Two 686 ball bearings (6 x 13 x 5 mm) carry a robot's wheel shaft, and this part lies between their inner rings and turns with them. When the 6 mm shaft is pressed in, the force, up to 500 N, must pass from one inner ring to the other and not through the balls. The bearings' outer rings sit against housing shoulders 14.4 mm apart, with an 11.5 mm bore between them; the inner rings are 8.2 mm across at their faces, and the outer rings begin at 8.6 mm. The shaft's end has a 0.3 mm chamfer and must find its way through without help. The yearly need is forty.

The length decides whether this works. At 14.5 mm the sleeve is 0.1 mm longer than the distance between the shoulders, so the inner rings meet it before the balls are loaded, and the bearings keep a little float.

Each end is 8 mm across for 1 mm, so it touches only the inner ring. With a 6.1 mm bore the end face has 21 mm², and 500 N makes 24 MPa, which is little for 6061-T6.

Between the ends the barrel grows to 11 mm. In the 11.5 mm housing bore it can sink only 0.25 mm off centre, and the shaft's chamfer picks that up.

It is turned from bar: bore, steps and one face in the first set-up, then the second end is faced to length.

The model, in CadQuery:

```python
"""Bearing sleeve. Between the inner rings: it carries the press force past the balls as the shaft goes in. Its barrel keeps it centred in the carrier until then."""

import cadquery as cq

CARRIER_BACK = -18
CARRIER_NOSE = 6.5
BEARING_W = 5
SLEEVE_ZS = (CARRIER_BACK + BEARING_W, CARRIER_NOSE - BEARING_W)
SLEEVE_D, SLEEVE_BORE, SLEEVE_STEP = 11, 6.1, 1
SHIM_D = 8

length = SLEEVE_ZS[1] - SLEEVE_ZS[0]

barrel = (
    cq.Workplane("XY", origin=(0, 0, SLEEVE_ZS[0] + SLEEVE_STEP))
    .circle(SLEEVE_D / 2)
    .extrude(length - 2 * SLEEVE_STEP)
)

result = (
    cq.Workplane("XY", origin=(0, 0, SLEEVE_ZS[0]))
    .circle(SHIM_D / 2)
    .extrude(length)
    .union(barrel)
    .cut(cq.Workplane("XY", origin=(0, 0, SLEEVE_ZS[0])).circle(SLEEVE_BORE / 2).extrude(length))
)
```
